On each front arm of a polar rover, a side plate carries the wheel's hub drive. Four are needed a year.

Datum: the wheel's axis.
- The arm is a steel tube, 60 mm wide and 80 mm high, which ends 115 mm short of the axis. The plate lies on its outer side.
- A second plate lies on the other side. Between them, round the axis, stands a steel ring of 160 mm outside and 156 mm inside diameter.
- The drive has a flange of 204 mm diameter, a spigot of 145.6 mm, and six M10 threads on a 184 mm circle, the first 30 degrees from the arm's line. Its 144 mm motor passes through.
- The wheel's load is 2 kN, 134 mm outside the plate. Drive torque peaks at 480 N m.
- Snow, salt-free, to -30 °C.

Tube, ring and second plate are steel, so a welded plate joins them most directly. I laser-cut it from 4 mm S355.

Round the axis it is a disc of 110 mm radius, which backs the whole drive flange. The 146 mm bore centres the spigot and lets the motor through. Six 11 mm holes keep 12.5 mm of metal to the rim.

Toward the arm the plate tapers and laps the tube by 115 mm. That gives long welds, and the load fades into the tube instead of ending at a step.

At the tube's end the plate is still 145 mm deep. The wheel's load and peak torque add up to 2 kN x 115 mm + 480 N m = 710 N m. Even if this plate took all of it, 710 000 / 14 000 mm³ is 51 MPa. The sideways moment from the wheel's offset goes into the box that both plates form with the ring.

CAD program (CadQuery, mm):

```python
"""Outer cheek. The origin is the arm's pivot: x runs along the arm to the wheel's axis at x = 620, and y is up."""

import math
import cadquery as cq

CLEAR = {3: 3.4, 4: 4.5, 5: 5.5, 6: 6.6, 8: 9, 10: 11, 12: 13.5, 16: 16.5}


def polar(radius, angle):
    return (radius * math.cos(math.radians(angle)), radius * math.sin(math.radians(angle)))


def circle_of(diameter, count, start=0):
    return [polar(diameter / 2, start + 360 * k / count) for k in range(count)]


def round_hull(*circles):
    """Outline of a band drawn tight round circles (x, y, radius), given anticlockwise."""
    ways = [math.degrees(math.atan2(b[1] - a[1], b[0] - a[0]) - math.acos((a[2] - b[2]) / math.dist(a[:2], b[:2]))) for a,
            b in zip(circles, circles[1:] + circles[:1])]

    def on(c, angle):
        x, y = polar(c[2], angle)
        return (c[0] + x, c[1] + y)

    hull = cq.Workplane("XY").moveTo(*on(circles[0], ways[-1]))
    for c, after, came, goes in zip(circles, circles[1:] + circles[:1], ways[-1:] + ways[:-1], ways):
        hull = hull.threePointArc(on(c, came + (goes - came) % 360 / 2), on(c, goes)).lineTo(*on(after, goes))
    return hull.close()


DRIVE_PILOT = 146
DRIVE_BOLTS = circle_of(184, 6, 30)
ARM_L = 620
CHEEK_T = 4
CHEEK_R = 110

# A plate that carries the hub drive.
result = (
    round_hull((ARM_L, 0, CHEEK_R), (400, 20, 10), (400, -20, 10))
    .pushPoints([(ARM_L, 0)])
    .circle(DRIVE_PILOT / 2)
    .pushPoints([(ARM_L + x, y) for x, y in DRIVE_BOLTS])
    .circle(CLEAR[10] / 2)
    .extrude(CHEEK_T)
)
```
